Used air in a biosafety cabinet rises in a 72 mm deep duct behind the work area, and this part separates the two, letting some of the air in just above the work surface. Measured forward from the cabinet's rear face and up from its base, its front face stands at 75 between walls 1,232 mm apart and reaches the filter shelf's underside at 848.5, and it is welded to the walls and the shelf; the lift-out tray's rear edge lies at 79, with its rim's underside at 64.5, and brings up to 262 N (the tray's full load of 225 N and half its weight). An air diffuser is screwed to the face at 686, 400 mm either side of the middle, and an 895 mm ultraviolet tube hangs at (103, 610) from two brackets welded to the face, with a cable through the face beyond each end; the face is wiped with ethanol or bleach, and 2,000 are made a year.

A flat sheet with a foot does both jobs: it closes the duct and carries the tray. It is 1.5 mm 304 stainless, which ethanol doesn't harm. Bleach pits it if left to dry, so it must soon be wiped off with water. The sheet is punched on a turret for its repeated slots and then bent once.

The foot turns 21 mm forward at the tray's height, so it overlaps the rim by 17 mm. If the load spreads evenly, the 280 mm of sheet left beside the slots sees 262 x 21.75 / (280 x 1.5² / 6), about 54 MPa. A load on one spot is worse and is to be tested.

Air enters through 28 slots of 68 x 8 mm in two rows, centred 93 and 111 mm above the base. That keeps the intake low, while the lowest edge still stands about 23 mm above the tray's rim. The webs are 12 mm between slots and 10 mm between rows. Two 12 mm holes, 507.5 mm from the middle, take the lamp's cables in grommets.

The part in build123d (millimetres):

```python
"""Baffle."""

from math import radians, tan
from build123d import *

RIGHT, LEFT = SIDES = 1, -1
T = 1.5
SKIN = 1.2
PLATE = 3
INNER, SIDE = 616, 686.5  # half widths: work area, side panels
WALL = INNER + T
LEAN, TOE = 10, -742  # the liner's front plane, and where it meets the floor
PANEL_SCREW_N = -17
PANEL_SCREW_S = (165, 1331)
DECK = 66
BAFFLE_X = -75
DIFFUSER_FORE = (-568, 760)
SERVICE_ENTRY = (0, -628.5, 50)
UV_Z = 610
UV_L = 895
SHELF_Z = 850
BEAM_Z = 799
ROOF_Z = 1428
SUPPLY, SUPPLY_X, RETAINER_REACH = (457, 1219, 78), -285, 18
TOWER_Y = (-130, 490)
BLOWER_AT = (-150, -350, 1225)
SCROLL_W = 160
THROAT = (-190, -20)
MOUNT_PCD = 270
SCROLL_LOW = -200
BLOWER_BEAM_Y = -480
COVER_S = (839, 1473)
COVER_N = 2
COVER_SCREW_U, COVER_SCREW_S, COVER_ROW, STOP_U = 628, range(910, 1411, 125), range(-576, 577, 128), 64
BOX = (340, 200, 70)
BOX_AT = (-240, -450)
LEAD_Z = 15
MAINS_X = -160
SIGNAL_X = -365
UV_LEAD_X = -125
UP, DOWN, FORE, AFT = (0, 0, 1), (0, 0, -1), (-1, 0, 0), (1, 0, 0)
FRONT = Plane((TOE, 0, 0), x_dir=(0, -1, 0), z_dir=(-1, 0, tan(radians(LEAN))))
ACROSS = Plane.XZ.offset(-INNER)
BLOWER = Plane(BLOWER_AT, x_dir=(0, -1, 0), z_dir=FORE).location


def xz(s, n=0):
    point = FRONT.from_local_coords((0, s, n))
    return point.X, point.Z


def seat(point, way=UP):
    return Plane(point, z_dir=way).location


def on_front(u, s, n=0):
    return FRONT.location * Pos(u, s, n)


def on_side(side, x, z, u=WALL):
    """A place on a side wall, its z pointing out of the cabinet."""
    return Plane((x, -side * u, z), x_dir=AFT, z_dir=(0, -side, 0)).location


DUCT_X = BAFFLE_X / 2
MOUNT_HOLES = list(PolarLocations(MOUNT_PCD / 2, 4, 45))
SCROLL_SCREW_X = [BLOWER_AT[0] - SCROLL_W / 2 + k * (SCROLL_W / 2 + 16) for k in SIDES]
LOCK_M5 = 0.6
M5_SEATS = {
    "right panel": (SKIN + LOCK_M5, [on_side(RIGHT, *xz(PANEL_SCREW_S[0], PANEL_SCREW_N), SIDE - SKIN)]),
    "left panel": (SKIN + LOCK_M5, [on_side(LEFT, *xz(s, PANEL_SCREW_N), SIDE - SKIN) for s in PANEL_SCREW_S]),
    "cover right": (COVER_N + T, [on_front(COVER_SCREW_U, s) for s in COVER_SCREW_S]),
    "cover left": (COVER_N + T, [on_front(-COVER_SCREW_U, s) for s in COVER_SCREW_S]),
    "cover foot": (COVER_N + T, [on_front(u, COVER_S[0] + 10) for u in COVER_ROW]),
    "cover head": (COVER_N + T, [on_front(u, COVER_S[1] - 10) for u in COVER_ROW if abs(u) != STOP_U]),
    "retainer": (T, [seat((SUPPLY_X - SUPPLY[0] / 2 - RETAINER_REACH, y, SHELF_Z)) for y in (-450, 0, 450)]),
    "diffuser front": (SKIN, [seat((DIFFUSER_FORE[0] - 14, k * 400, BEAM_Z), DOWN) for k in SIDES]),
    "diffuser rear": (SKIN, [seat((BAFFLE_X, k * 400, 686), FORE) for k in SIDES]),
    "scroll": (T + LOCK_M5, [seat((x, TOWER_Y[0], BLOWER_AT[2] + z), (0, -1, 0)) for x in SCROLL_SCREW_X for z in (THROAT[0] + 20, THROAT[1] - 20)]),
    "scroll foot": (T + LOCK_M5, [seat((x, BLOWER_BEAM_Y + k * 15, BLOWER_AT[2] + SCROLL_LOW)) for x in SCROLL_SCREW_X for k in SIDES]),
    "mount": (PLATE + LOCK_M5, [BLOWER * Pos(0, 0, SCROLL_W + T) * p for p in MOUNT_HOLES]),
    "stop": (COVER_N + T + PLATE, [on_front(k * STOP_U, COVER_S[1] - 10) for k in SIDES]),
}
BOX_LEADS = {RIGHT: (MAINS_X, SIGNAL_X, UV_LEAD_X), LEFT: (MAINS_X, SIGNAL_X)}
WALL_LEADS = {RIGHT: [(x, ROOF_Z + LEAD_Z) for x in BOX_LEADS[RIGHT]], LEFT: [(DUCT_X, ROOF_Z + LEAD_Z)]}
GROMMETS = {  # each on the outer face of its sheet; none lies between the shell and the room
    "Right wall": [on_side(RIGHT, *at) for at in WALL_LEADS[RIGHT]] + [seat(SERVICE_ENTRY, AFT)],
    "Left wall": [on_side(LEFT, *at) for at in WALL_LEADS[LEFT]],
    "Baffle": [seat((BAFFLE_X, -k * (UV_L / 2 + 60), UV_Z), FORE) for k in SIDES],
    "Module box": [seat((x, BOX_AT[1] - k * BOX[1] / 2, ROOF_Z + LEAD_Z), (0, -k, 0)) for k in SIDES for x in BOX_LEADS[k]],
}
CLINCH_M5 = 6.4
GROMMET_D = 12


def m5(*keys):
    return [place for key in keys for place in M5_SEATS[key][1]]


def bent(plane, length, t, *points):
    """Bent sheet that lies to the left of the points. A third number is a bend's inside radius, if that isn't t."""
    near = [Vector(p[0], p[1]) for p in points]
    lefts = [Vector(a.Y - b.Y, b.X - a.X).normalized() for a, b in zip(near, near[1:])]
    far = [p + (a + b) * t / (1 + a.dot(b)) for p, a, b in zip(near, lefts[:1] + lefts, lefts + lefts[-1:])]
    bends = [((*p, t)[2], a.cross(b).Z > 0) for p, a, b in zip(points[1:], lefts, lefts[1:])]
    with BuildSketch(plane) as section:
        with BuildLine():
            FilletPolyline(near, radius=[r + t if outside else r for r, outside in bends])
            FilletPolyline(far, radius=[r if outside else r + t for r, outside in bends])
            Line(near[0], far[0])
            Line(near[-1], far[-1])
        make_face()
    extrude(section.sketch, length, dir=plane.z_dir)


def holes(d, places, reach=6):
    with Locations(*places):
        Cylinder(d / 2, 2 * reach, mode=Mode.SUBTRACT)


with BuildPart() as baffle:
    bent(ACROSS, 2 * INNER, T, (BAFFLE_X, SHELF_Z - T), (BAFFLE_X, DECK - T), (BAFFLE_X - 21, DECK - T))
    with BuildSketch(Plane.YZ.offset(BAFFLE_X)), Locations((0, DECK + 36)), GridLocations(80, 18, 14, 2):
        SlotOverall(68, 8)
    extrude(amount=T, mode=Mode.SUBTRACT)
    holes(CLINCH_M5, m5("diffuser rear"))
    holes(GROMMET_D, GROMMETS["Baffle"])

result = baffle.part
```
